Please design the front left shell of a small UAV's body, between the removable nose and the next body section. X runs aft from the nose, Y to the right, Z up.

- It runs from X 83 to X 192 and meets its right-hand twin at Y 0. The body is about 118 wide at X 83 and 160 at X 192.
- A ring is glued to the front face. Its two bosses, 8 across and 4 long, enter at Y -18, Z -2 and at Y -27, Z -48.
- 2 × 8 dowels cross the rear seam just inside the skin, at about Y -53 above and Y -32 below. One more crosses the centre seam near the belly at X 140.
- A flush lid 1.6 thick lies in a recess that starts at X 103, with a gap of 0.5 all round. The recess's half width is 36 at X 122 and 46 at X 175, and the lid's front tongue hooks under the shell.
- A battery tray's underside lies at Z -54, from X 92 aft. A frame 5 thick is glued inside at X 192.

The 860 g battery loads the tray with 25 N in a 3 g turn, and the aircraft lands on its belly. Leads pass forward, and cooling air passes aft from the nose. We need three a year.

Three a year pays for no mould, so this is printed in carbon-filled PLA, standing on its front bulkhead. The rear dowel bosses then start in the air, about 5 out from the skin, and so does the ledge's front edge, by about 2.6. So both are printed on supports, which are broken off through the open rear and the lid's opening. Nothing bears on the faces that they leave rough.

- The skin is 1.0 thick, because it takes the landing.
- The bulkhead is 1.2 thick and gives the ring a glue face. An oval opening, 100 × 43 across both halves, passes leads and air.
- The lower boss hole is 8.4 and locates the ring. The upper one is 9.0, so the two do not fight.
- The lid lies in a recess 1.6 deep, on a ledge 5 wide and 2 thick that its tongue can hook under.
- Along the belly, a flange 2.4 thick and 8 high widens the glue joint with the other half and holds the centre dowel.
- The rear dowels sit in 6 mm bosses against the skin.
- A shelf 1.6 thick carries the tray's front end as far as X 100.

The part in CadQuery (millimetres):

```python
"""Pod front left.

It prints standing on its front bulkhead, with supports under the rear dowels' bosses and the ledge's front edge.
"""

import math
import cadquery as cq

POD_WALL = 1.0  # two wide beads, since the pod takes the landing
RIB = 1.2  # ribs and bulkheads
EDGE = 1.0  # trailing edges end three beads thick
GLUE = 0.1  # bond line
PIN_D, PIN_L = 2, 8  # ISO 2338 dowels between glued sections
INSERT_D = 4
FAR = 2000
E205 = {1: (0.159, 0.266, 0.198, 0.167, 0.156), -1: (-0.099, -0.042, -0.063, -0.020, -0.061)}
E205_CREST = {1: 0.32, -1: 0.18}
WRAP, STEPS = 2.7, 16  # a section runs from -WRAP, under the trailing edge, round the nose to WRAP
ROOT_Y, ROOT_LE, ROOT_TE = 156, 285, 525
ROOT_RIB = 2
POD_HALF = ROOT_Y - ROOT_RIB
POD_FRONT = ((0, 0), (20, 0), (80, 54), (69, 117), (76, 219), (72, 270), (138, 282), (POD_HALF, ROOT_LE))  # Bezier poles (Y, X)
POD_BACK = ((0, 673), (16, 673), (10, 623), (43, 566), (76, 540), (117, 533), (POD_HALF, ROOT_TE))
POD_ROWS = (0, 11.5, 20.5, 30.5, 40.5, 49.5, 57.5, 63.5, 68.5, 73, 77.5, 83, 90.5, 100, 111.5, 125, 139.5, POD_HALF)
SPINE = {1: (300, 32), -1: (290, -83)}  # highest and lowest point of the centre section
NOSE_Z, BOOM_Z = -28, 2
BLEND_Y, BLEND_POWER = 80, 2.8  # how the body fades into the wing root
TAIL_CONE = (36, {1: 96, -1: 70})  # width of the swell that carries the collar, and the factors that scale its height above and below
NOSE_END, RING_T = 81, 2
POD_SEAMS = (NOSE_END + RING_T, 192, 309, 385, 514, 650)
KEEL_T, KEEL_H, KEEL_PIN = 2.4, 8, 140
SKIN_PINS = ((54, 1), (34, -1))  # in the seam at X 192, against the skin: Y, upper or lower side
PIN_BOSS = 6
FORMER_T = 5
TRAY_Z = -54
TRAY_FRONT = 92
FRONT_HATCH = ((103, 0), (105, 14), (111, 26), (122, 36), (137, 41), (175, 46), (220, 49.5), (256, 51), (271, 49), (282, 41), (288.5, 28), (290, 14), (290, 0))
HATCH_T = 1.6
LEDGE_W, LEDGE_T = 5, 2
NOSE_SCREWS = ((18, -2), (27, -48))  # (Y, Z)
RING_BOSS, RING_PLAY = 2 * INSERT_D, (1.0, 0.4)  # round the upper and the lower bosses, which locate the ring


def bernstein(weights, t):
    n = len(weights) - 1
    return sum(w * math.comb(n, i) * t**i * (1 - t) ** (n - i) for i, w in enumerate(weights))


def last_where(holds, low, high):
    for _ in range(36):
        middle = (low + high) / 2
        low, high = (middle, high) if holds(middle) else (low, middle)
    return low


def mix(a, b, share):
    return a + (b - a) * share


def station(poles, y):
    """Where a plan outline crosses y."""
    ys, xs = zip(*poles)
    return bernstein(xs, last_where(lambda t: bernstein(ys, t) < abs(y), 0, 1))


def ordinate(weights, f):
    return math.sqrt(f) * (1 - f) * bernstein(weights, f)


def fraction(k):
    return (1 - math.cos(k)) / (1 - math.cos(WRAP))


def pod_point(y, k):
    """Each section is the wing root's aerofoil blended with the body's side view, by its share of the body."""
    side, share = (1 if k > 0 else -1), math.exp(-((abs(y) / BLEND_Y) ** BLEND_POWER))
    front, back, chord = station(POD_FRONT, y), station(POD_BACK, y), ROOT_TE - ROOT_LE
    x, crest = mix(front, back, fraction(k)), E205_CREST[side]
    height = ordinate(E205[side], crest)
    crest_x, crest_z = mix(ROOT_LE + chord * crest, SPINE[side][0], share), mix(chord * height, SPINE[side][1], share)
    if x < crest_x:
        f = (x - front) / (crest_x - front)
        full = mix(ordinate(E205[side], f * crest) / height, math.sqrt(f * (2 - f)), share)
        return cq.Vector(x, y, mix(NOSE_Z * share, crest_z, full))
    f = min((x - crest_x) / (back - crest_x), 1)
    full = mix(ordinate(E205[side], mix(crest, 1, f)) / height, (1 - f * f) * (1 - 0.5 * f * f), share)
    swell = TAIL_CONE[1][side] * math.exp(-((y / TAIL_CONE[0]) ** 2)) * f**5 * (math.sqrt(1.01 - f) - 0.1)
    return cq.Vector(x, y, mix(BOOM_Z * share + side * EDGE / 2, crest_z, full) + side * swell)


def outward(y, k):
    along = pod_point(y, k + 0.01) - pod_point(y, k - 0.01)
    return along.cross(pod_point(y + 0.1, k) - pod_point(y - 0.1, k)).normalized()


def skin_row(y, wall, flat):
    """The section at y, drawn in by a wall."""
    last = last_where(lambda k: (pod_point(y, k) - pod_point(y, -k)).Length > 2 * wall + 1.5, 1.5, WRAP) if wall else WRAP
    points = [pod_point(y, k) - outward(y, k) * wall for k in (last * i / STEPS for i in range(-STEPS, STEPS + 1))]
    if flat:
        points = [cq.Vector(p.x, y, p.z) for p in points]
    return cq.Wire.assembleEdges([
        cq.Edge.makeSpline(points, parameters=list(range(len(points)))),
        cq.Edge.makeLine(points[-1], points[0]),
    ])


def pod_skin(wall=0.0):
    """The solid lofted through the sections at the rows; with a wall, the room inside it."""
    rows = tuple(-y for y in POD_ROWS[:0:-1]) + POD_ROWS
    return cq.Workplane(obj=cq.Solid.makeLoft([skin_row(y, wall, y in (rows[0], rows[-1])) for y in rows]))


def under_skin(x, y, side, depth):
    """The point at a depth under the skin's upper or lower side at (x, y)."""
    k = side * last_where(lambda k: pod_point(y, side * k).x < x, 0, WRAP)
    return pod_point(y, k) - outward(y, k) * depth


def block(xs=(-FAR, FAR), ys=(-FAR, FAR), zs=(-FAR, FAR)):
    (x0, x1), (y0, y1), (z0, z1) = xs, ys, zs
    return cq.Workplane("XY").box(x1 - x0, y1 - y0, z1 - z0, centered=False).translate((x0, y0, z0))


def front_view(x):
    """Sketches (Y, Z) at x; it extrudes aft."""
    return cq.Workplane("YZ", origin=(x, 0, 0))


def hatch_prism(inset):
    """The room above the hatch's outline, made smaller by inset."""
    outline = (*FRONT_HATCH, *((x, -y) for x, y in FRONT_HATCH[-2:0:-1]))
    ring = cq.Edge.makeSpline([cq.Vector(x, y, 0) for x, y in outline], periodic=True)
    points = [ring.positionAt(i / 48) + ring.tangentAt(i / 48).cross(cq.Vector(0, 0, 1)) * inset for i in range(25)]
    half = [(p.x, p.y) for p in points]
    whole = half + [(x, -y) for x, y in half[-2:0:-1]]
    return cq.Workplane("XY").spline(whole, periodic=True, makeWire=True).extrude(50)


def over_skin(skin, inset, depth):
    """All over the hatch's outline, down to depth under the skin."""
    return hatch_prism(inset).cut(skin.translate((0, 0, -depth)))


def keel():
    """The flange along the belly's seam, which ends short of the former."""
    first, last = POD_SEAMS[0] - 2, POD_SEAMS[5] - 30
    line = [under_skin(mix(first, last, i / 12), 0, -1, KEEL_H) for i in range(13)]
    return (
        cq.Workplane("XZ")
        .spline([(p.x, p.z) for p in line])
        .lineTo(line[-1].x, -100)
        .lineTo(line[0].x, -100)
        .close()
        .extrude(KEEL_T, both=True)
        .cut(block((POD_SEAMS[1] - (FORMER_T + 1) / 2, FAR)))
    )


front, seam = POD_SEAMS[:2]
skin = pod_skin()
seam_pins = [(p.y, p.z) for p in (under_skin(seam, y, side, PIN_BOSS / 2 + POD_WALL / 2 - 0.2) for y, side in SKIN_PINS)]

# Bulkhead, shelf and bosses of the right half
frames = (
    front_view(front - 2)
    .rect(160, 160)
    .moveTo(0, -23)
    .ellipse(50, 21.5)
    .extrude(2 + RIB)
    .union(front_view(front - 2).center(*NOSE_SCREWS[0]).circle(RING_BOSS / 2 + 3).extrude(2 + RIB))
    .union(block((front, TRAY_FRONT + 8), (-18, 18), (TRAY_Z - 1.6, TRAY_Z)))
    .union(front_view(seam - PIN_L / 2 - 1).pushPoints(seam_pins).circle(PIN_BOSS / 2).extrude(PIN_L + 2))
    .union(keel())
)

room = (
    pod_skin(POD_WALL)
    .intersect(block((front - 1, seam + 1), (-1, FAR)))
    .cut(frames)
    .cut(over_skin(skin, -3, HATCH_T + LEDGE_T))
)

piece = (
    skin.intersect(block((front, seam), (0, FAR)))
    .cut(room)
    .cut(hatch_prism(LEDGE_W))
    .cut(over_skin(skin, 0, HATCH_T))
)

# Holes for the dowels and the ring's bosses
piece = piece.cut(front_view(seam - PIN_L / 2 - 0.2).pushPoints(seam_pins).circle(PIN_D / 2 + GLUE).extrude(PIN_L + 0.4))
keel_pin = under_skin(KEEL_PIN, 0, -1, KEEL_H / 2 + 0.4)
piece = piece.cut(cq.Workplane("XZ").center(keel_pin.x, keel_pin.z).circle(PIN_D / 2 + GLUE).extrude(3, both=True))
for screw, play in zip(NOSE_SCREWS, RING_PLAY):
    piece = piece.cut(front_view(front - 1).center(*screw).circle((RING_BOSS + play) / 2).extrude(8))

result = piece.mirror("XZ")
```
